The hollow foot of a robot arm has to be shut from below, and the same piece carries its two controllers.

Take the foot's axis as datum, with z = 0 on the stand. The foot has a recess Ø168 and 5 mm deep, whose ledge runs in to Ø154. Four M3 threads lie in that ledge on Ø161, at 0, 90, 180 and 270°; their screw heads are 3 mm high and mustn't touch the stand.

Each controller is 100 x 44 mm with holes at 90 x 34. The boards' centres lie 31 mm from the axis, at 45° and 225°, and their long sides run in the direction of 135°. They stand on press-in standoffs of Ø4.2. Between them a cable tie mount, 12 x 12 mm, is bonded to the plate's upper face, 30 mm from the axis at 315°. It holds the end of the arm's harness.

Load is only the boards, the pull on their plugs and that of the harness on its tie, indoors. We build 120 arms a year, one of these in each.

Everything here lies in one plane, so a flat disc does the job: 5052 sheet, cut by laser, with no bends.

I make it 1.5 mm thick. Seated against the ledge, it leaves 3.5 mm down to the stand, and the 3 mm screw heads fit in that with 0.5 mm to spare. The disc is Ø167.2, which gives 0.4 mm all round in the recess.

Four Ø3.4 holes on Ø161 take the M3 screws. Eight Ø4.2 holes take the standoffs. The outermost of these lie 66 mm from the centre, and the boards' corners reach 73 mm. Both are inside the ledge's 77 mm, so boards and standoffs pass into the foot as the plate goes on. The middle stays plain: the tie mount needs a flat face there, and its 12 mm fits in the 18 mm between the boards.

CAD program (build123d, mm):

```python
"""Connector plate. Its underside is z = 0 here; in the foot that lies 3.5 mm above the stand."""

from build123d import *

CLEAR = {3: 3.4, 4: 4.5, 5: 5.5}
BASE_RECESS_D = 168
BAY_ANGLE = 135
PLATE_T = 1.5
PLATE_PCD = 161
CONTROLLER_Y = 31
CONTROLLER_HOLES = (90, 34)
STANDOFF_D = 4.2
BAY = Rot(0, 0, BAY_ANGLE)


def controller_spots():
    return [BAY * Rot(0, 0, turn) * Pos(0, -CONTROLLER_Y, 0) for turn in (180, 0)]


def standoff_spots():
    return [board * spot for board in controller_spots() for spot in GridLocations(*CONTROLLER_HOLES, 2, 2).local_locations]


with BuildPart() as plate:
    with BuildSketch():
        Circle(BASE_RECESS_D / 2 - 0.4)
        with PolarLocations(PLATE_PCD / 2, 4):
            Circle(CLEAR[3] / 2, mode=Mode.SUBTRACT)
        with Locations(*standoff_spots()):
            Circle(STANDOFF_D / 2, mode=Mode.SUBTRACT)
    extrude(amount=PLATE_T)

result = plate.part
```
